- One of two side plates of a robot's shin; the two stand 94 mm apart and hold the ankle and knee drives between them.
- Datum: ankle axis at y = 0, z = 0 on the inner face; y to the rear, z up.
- Drives at z = 0 and z = 370: 142 mm across, located by a 113 mm spigot, eight M5 on a 131 mm circle, the first at 22.5°. Their 110 mm outputs pass out through the plate to links that turn 30 mm from the inner face.
- A tube of 56 mm diameter and 96 mm length, its ends chamfered 0.5 mm, braces the plates at y = 4, z = 185: four M4 on a 47 mm circle at 45°.
- M3 threads for covers at y = ±14, z = 82, 114, 146, 280; for a circuit board at y = -16 and 24, z = 95 and 133.
- At z = 121 the covers leave 29 mm in front of the axis and 39 mm behind.
- Load: up to 275 N m in the plate's plane at the ankle.
- 50 a year.

Two drive seats must stay parallel and 370 mm apart, so I mill the plate from 8 mm 6061, with both bores in one clamping, and anodise it.

Each end is a 142 mm disc, the size of its drive, with a 113 mm bore. Between them runs a bar 62 mm wide with 25 mm radii at its roots. It lies off centre, from y = -27 to 35, because the covers leave less room in front.

The weakest section crosses the screw holes of the brace, where the bar's section modulus falls to about 4,100 mm³. If this plate took the whole 275 N m alone, the stress would be 275,000 / 4,100 = 67 MPa, far below the yield of 6061-T6.

The brace is 2 mm longer than the gap, so it sits in a seat 1 mm deep, which locates it. The brace's chamfer takes 0.5 mm of that depth. A lead-in of 0.5 mm, as the drives' bores have, would take the other 0.5 mm, and the full diameters would meet only on an edge. So this seat's lead-in is 0.1 mm, which leaves 0.4 mm to locate the brace; its own chamfer guides it in. The M5 heads are sunk flush with 3 mm of metal under them. Their counterbores leave only 0.75 mm to the rim, which carries nothing there.

The part in OpenSCAD (millimetres):

```openscad
// Shin drive plate. x = 0 is the robot's middle; the inner face, with the datum, lies at x = 47.

$fn = 96;
FINE = 360;  // facets of the large radii
eps = 0.01;

SHIN = 370;
LEAD_IN = 0.5;

// The drive
d = 142;
bolt = 5;  // mounting screws: thread, circle, number
pcd = 131;
bolts = 8;
ring = 8;  // thickness of the link's ring, and its bore
seat_d = 113;

PLATE_X = 47;  // inner face of the plate
BAR = [-27, 35];
ROOT_R = 25;
SHIN_SCREWS = [[14, 82], [14, 114], [14, 146], [14, 280]];
SCREW_D = 3;

SPACER_D = 56;
SPACER_LEAD_IN = 0.1;  // the seat is shallow, and the brace has a chamfer of its own
SPACER_BOLT = 4;
SPACER_SCREWS = circle_of(47, 4, 45);
SHIN_SPACER = [4, 185];
LEG_BOARD_SCREWS = both([[20, -19], [20, 19]]);
SHIN_BOARD_AT = [4, 114];

// Clearance hole and counterbore of a cap screw
function clear_d(m) = m == 5 ? 5.5 : 4.5;
function sink_d(m) = m == 5 ? 9.5 : 8;

function circle_of(d, count, first) =
    [for (k = [0 : count - 1]) d / 2 * [cos(first + k * 360 / count), sin(first + k * 360 / count)]];

function moved(points, centre) = [for (p = points) p + centre];

// The points and their mirror images in the first coordinate.
function both(points) = [for (s = [1, -1]) for (p = points) [s * p[0], p[1]]];

// A bore that locates something, with a lead-in at its mouth in the inner face.
module seat(d, depth, lead_in = LEAD_IN) {
    rotate_extrude($fn = FINE)
        polygon([
            [0, -eps],
            [d / 2 + lead_in + eps, -eps],
            [d / 2, lead_in],
            [d / 2, depth],
            [0, depth]
        ]);
}

// A clearance hole through the plate, counterbored from the outer face for a cap screw as far as floor.
module sunk(m, floor) {
    rotate_extrude()
        polygon([
            [0, -eps],
            [clear_d(m) / 2, -eps],
            [clear_d(m) / 2, floor],
            [sink_d(m) / 2, floor],
            [sink_d(m) / 2, ring + eps],
            [0, ring + eps]
        ]);
}

// The seat and screw holes for a drive that lies against the inner face.
module drive_ring() {
    seat(seat_d, ring + eps);
    for (p = circle_of(pcd, bolts, 180 / bolts))
        translate(p) sunk(bolt, ring - bolt);
}

module spacer_seat() {
    seat(SPACER_D, 1, SPACER_LEAD_IN);
    for (p = SPACER_SCREWS)
        translate(p) sunk(SPACER_BOLT, SPACER_BOLT);
}

// Discs on a bar, with rounded roots.
module waisted() {
    offset(r = -ROOT_R, $fn = FINE) offset(delta = ROOT_R) {
        translate([BAR[0], 0]) square([BAR[1] - BAR[0], SHIN]);
        for (z = [0, SHIN])
            translate([0, z]) circle(d = d, $fn = FINE);
    }
}

module shin_plate() {
    difference() {
        linear_extrude(ring)
            difference() {
                waisted();
                for (p = concat(both(SHIN_SCREWS), moved(LEG_BOARD_SCREWS, SHIN_BOARD_AT)))
                    translate(p) circle(d = SCREW_D);
            }
        for (z = [0, SHIN])
            translate([0, z, 0]) drive_ring();
        translate(SHIN_SPACER) spacer_seat();
    }
}

translate([PLATE_X, 0, 0])
    rotate([90, 0, 90])
        shin_plate();
```
